Between a toy car's motor and its rear axle sits a double gear, turning freely on a fixed 2 mm steel shaft. Positions along the shaft are in mm from the first stop collar; the second stands at 6.9.

- Input: 14-tooth pinion, module 0.5, 20 degrees, shifted +0.3, centres 15.2, from -1.5 to 3.0. Reduction 3.29.
- Output: 38-tooth gear, unshifted, centres 13.65 to 13.85, from 3.45 to 5.45, drifting 0.4 either way. Reduction 2.375.
- The output gear's 2 mm axle runs past the whole part.
- A motor screw lies behind it, 6.7 from the shaft. A 3 mm driver must reach it.
- Shaft holes are in plywood, so centres wander by some tenths.
- Torque at stall: 2.2 mN m.
- 20,000 a year, unlubricated.

The ratios and centres call for 46 teeth on the input side and 16 on the output. Both are moulded as one piece, so no joint has to carry torque. Acetal runs dry on steel; the bore is 2.06 mm for free turning.

The large wheel is 2 mm wide. Its tips reach 12.07 mm and pass the output axle with 0.57 mm to spare at the closest centres given. The small gear is 4.5 mm wide, so the 2 mm output gear stays fully engaged while both drift. Overall length is 6.5 mm, which leaves 0.4 mm of float between the collars.

Because the centres wander, the large wheel's teeth are 1.15 modules high and its roots 1.5 modules deep. The 16-tooth gear is shifted by 0.3, which avoids undercut.

Four 3.4 mm holes on a 6.7 mm radius let the driver through; a quarter turn at most brings one into line.

The part in CadQuery (millimetres):

```python
"""Cluster gear: z = 0 is the large wheel's outer face, 0 to 0.4 from the first collar; z points to the second."""

from math import acos, atan2, cos, hypot, pi, radians, sin, sqrt, tan
import cadquery as cq

ROD_D = 2
RUNNING_BORE = ROD_D + 0.06
LEAD_IN = 0.3
MODULE, PRESSURE_ANGLE, BACKLASH = 0.5, 20, 0.12
PINION_ADDENDUM, WHEEL_ADDENDUM, DEDENDUM = 1, 1.15, 1.5  # in modules; deep teeth bear the play of plywood bearings
PINION_SHIFT, ROOT_FILLET = 0.3, 0.15
MOTOR_TEETH, CLUSTER_WHEEL_TEETH = 14, 46
CLUSTER_PINION_TEETH = 16
GEAR_W, PINION_W = 2, 4.5
CLUSTER_L = GEAR_W + PINION_W
DRIVER_HOLES, DRIVER_HOLE_D = 4, 3.4  # a 3 mm driver reaches the rear motor screw through the cluster gear
BOSS_PLAY = 0.1  # of the motor's boss in its seat
FIRST_CENTRES = MODULE * ((MOTOR_TEETH + CLUSTER_WHEEL_TEETH) / 2 + PINION_SHIFT) + BOSS_PLAY / 2
MOTOR_PITCH = 17


def circles(part, d):
    return part.edges("%CIRCLE").filter(lambda edge: abs(edge.radius() - d / 2) < 1e-4)


def gear_outline(teeth, addendum, shift=0):
    """Involute teeth, the first one on +x; each gear of a pair gives half of the backlash."""
    pressure = radians(PRESSURE_ANGLE)
    pitch_r = MODULE * teeth / 2
    base_r, root_r, tip_r = pitch_r * cos(pressure), pitch_r + MODULE * (shift - DEDENDUM), pitch_r + MODULE * (shift + addendum)
    thickness = MODULE * (pi / 2 + 2 * shift * tan(pressure)) - BACKLASH / 2

    def flank(r):
        roll = acos(min(base_r / r, 1))
        angle = thickness / (2 * pitch_r) + (tan(pressure) - pressure) - (tan(roll) - roll)
        return r * cos(angle), r * sin(angle)

    # the root fillet touches the flank at start_r: on the involute, or on the radial line below the base circle
    centre_r = root_r + ROOT_FILLET
    if centre_r**2 - ROOT_FILLET**2 > base_r**2:
        start_r = hypot(base_r, sqrt(centre_r**2 - base_r**2) - ROOT_FILLET)
    else:
        start_r = sqrt(centre_r**2 - ROOT_FILLET**2)
    left = [flank(start_r + (tip_r - start_r) * k / 7) for k in range(8)]

    x, y = left[0]
    normal = atan2(y, x) - acos(min(base_r / start_r, 1)) + pi / 2
    centre_x, centre_y = x + ROOT_FILLET * cos(normal), y + ROOT_FILLET * sin(normal)
    root_angle = atan2(centre_y, centre_x)
    middle = (normal + root_angle) / 2
    fillet_middle = (centre_x - ROOT_FILLET * cos(middle), centre_y - ROOT_FILLET * sin(middle))
    root = (root_r * cos(root_angle), root_r * sin(root_angle))

    def turned(point, angle, side=1):
        x, y = point[0], side * point[1]
        return x * cos(angle) - y * sin(angle), x * sin(angle) + y * cos(angle)

    pitch = 2 * pi / teeth
    outline = cq.Workplane("XY").moveTo(*turned(root, 0, -1))
    for k in range(teeth):
        angle = k * pitch
        outline = (
            outline.threePointArc(turned(fillet_middle, angle, -1), turned(left[0], angle, -1))
            .spline([turned(point, angle, -1) for point in left[1:]], includeCurrent=True)
            .threePointArc(turned((tip_r, 0), angle), turned(left[-1], angle))
            .spline([turned(point, angle) for point in left[-2::-1]], includeCurrent=True)
            .threePointArc(turned(fillet_middle, angle), turned(root, angle))
            .threePointArc(turned((root_r, 0), angle + pitch / 2), turned(root, angle + pitch, -1))
        )
    return outline.close()


wheel_teeth = gear_outline(CLUSTER_WHEEL_TEETH, WHEEL_ADDENDUM)
pinion_teeth = gear_outline(CLUSTER_PINION_TEETH, PINION_ADDENDUM, PINION_SHIFT)
gear = (
    wheel_teeth.extrude(GEAR_W)
    .union(pinion_teeth.extrude(CLUSTER_L))
    .cut(cq.Workplane("XY").circle(RUNNING_BORE / 2).extrude(CLUSTER_L))
)
gear = circles(gear, RUNNING_BORE).chamfer(LEAD_IN)
driver_holes = (
    cq.Workplane("XY")
    .polarArray(FIRST_CENTRES - MOTOR_PITCH / 2, 180 / DRIVER_HOLES, 360, DRIVER_HOLES)
    .circle(DRIVER_HOLE_D / 2)
    .extrude(GEAR_W)
)

result = gear.cut(driver_holes)
```
